- Carries the fence of a hand-held sheet bender along two rods and locks it.
- Datum: clamp screw axis, at the fence's foot; mm.
- Rods: 15 h6, heights 24.5 and 55.5. Their tips, up to 230.5 ahead of the slider, are spread by 250 N each.
- Fence: 2 mm flanges, 25 wide, inner faces at heights 2 and 76, slid on from the front. M4 × 10 screws pass the top one at ±4.25 lengthwise, ±7.5 across, and the lower one at 1.5 forward, ±7.5 across. The lower flange ends 5 behind the datum and must be held square.
- Clamp: M8 × 16 stud with a 6 × 3 pad, from above onto the upper rod; 2 N·m must hold 200 N.
- The rear face, 8 behind the datum, reads a scale.
- Mass: 200 g at most.
- Rain; 3,000 a year.

Mass and the spreading rods pull against each other here. I take 25 × 16 mm S235 flat bar, milled and zinc plated; the part weighs about 180 g, and a 20 mm length would pass 200 g. If the slider alone held the rods' 57.6 N·m, its section beside a bore (10 × 16 mm) would see 57,600/425 = 136 MPa, below the 235 MPa yield. The short length has a price: on dry rods a push more than about 44 mm off centre cocks it.

Both bores are reamed to 15.04 mm in one set-up, which leaves at least 0.024 mm play under 8 µm of zinc.

The M8 thread opens into the upper bore. At 2 N·m the pad presses with about 1,250 N, and friction at pad and bore holds 250 N even when oiled.

A 3 mm long shoulder under the rear of the foot squares the lower flange. The front edges have 0.8 mm chamfers to spring the flanges apart. M4 holes are drilled 12.5 mm deep, stopping short of the bores.

CAD program (CadQuery, mm):

```python
"""Slider."""

import cadquery as cq

EDGE = 0.3  # broken edges
FENCE_SCREW = (4, 10, 3.9, 7.6, 2.2)
TAP_DRILL = {4: 3.3, 5: 4.2, 8: 6.8}
NARROW = (15, 32, 9)  # 6002-ZZ
WIDE = (12, 28, 8)  # 6001-ZZ
SHEET_GAP = 1
LOWER_Z = 24.5
ROD_PITCH = (NARROW[1] + WIDE[1]) / 2 + SHEET_GAP
UPPER_Z = LOWER_Z + ROD_PITCH
ROD_D = 15  # bar as sold, ground h6: the seat of bearing 6002; that of the 6001 is h7, as the inner rings stand still
SLIDER_BORE = ROD_D + 0.04  # the bar isn't cut, so the play lies in the bore: 0.024 or more when plated
T = 2
FENCE_H = 78
SLIDER_L = 16
SLIDER_W = 25
SLIDER_FOOT, SLIDER_TOP = T, FENCE_H - T
SCREW_PITCH = (8.5, 15)
SCREW_THREAD, SCREW_DRILL = 10.5, 12.5
SHOULDER = 3  # at the rear of the foot; the fence butts on it and so stands square to the rods
FOOT_SCREWS = [(-SHOULDER / 2, side * SCREW_PITCH[1] / 2) for side in (-1, 1)]
LEAD_IN = 0.8  # springs the fence's flanges apart
STUD_THREAD = 8

shoulder = cq.Workplane("XY", origin=((SLIDER_L - SHOULDER) / 2, 0, 0)).box(
    SHOULDER, SLIDER_W, SLIDER_FOOT, centered=(True, True, False)
)
front = cq.Workplane("ZY", origin=(-SLIDER_L / 2, 0, 0))
top = cq.Workplane("XY", origin=(0, 0, SLIDER_TOP))
foot = cq.Workplane(cq.Plane(origin=(0, 0, SLIDER_FOOT), xDir=(1, 0, 0), normal=(0, 0, -1)))

slider = (
    cq.Workplane("XY", origin=(0, 0, SLIDER_FOOT))
    .box(SLIDER_L, SLIDER_W, SLIDER_TOP - SLIDER_FOOT, centered=(True, True, False))
    .edges("|Y and <X")
    .chamfer(LEAD_IN)
    .union(shoulder)
    .copyWorkplane(front)
    .pushPoints([(LOWER_Z, 0), (UPPER_Z, 0)])
    .cskHole(SLIDER_BORE, SLIDER_BORE + 2 * EDGE, 90)
    .copyWorkplane(top)
    .pushPoints([(0, 0)])
    .hole(STUD_THREAD, SLIDER_TOP - UPPER_Z)
    .rarray(*SCREW_PITCH, 2, 2)
    .hole(FENCE_SCREW[0], SCREW_THREAD)
    .rarray(*SCREW_PITCH, 2, 2)
    .hole(TAP_DRILL[FENCE_SCREW[0]], SCREW_DRILL)
    .copyWorkplane(foot)
    .pushPoints(FOOT_SCREWS)
    .hole(FENCE_SCREW[0], SCREW_THREAD)
    .pushPoints(FOOT_SCREWS)
    .hole(TAP_DRILL[FENCE_SCREW[0]], SCREW_DRILL)
)

result = slider
```
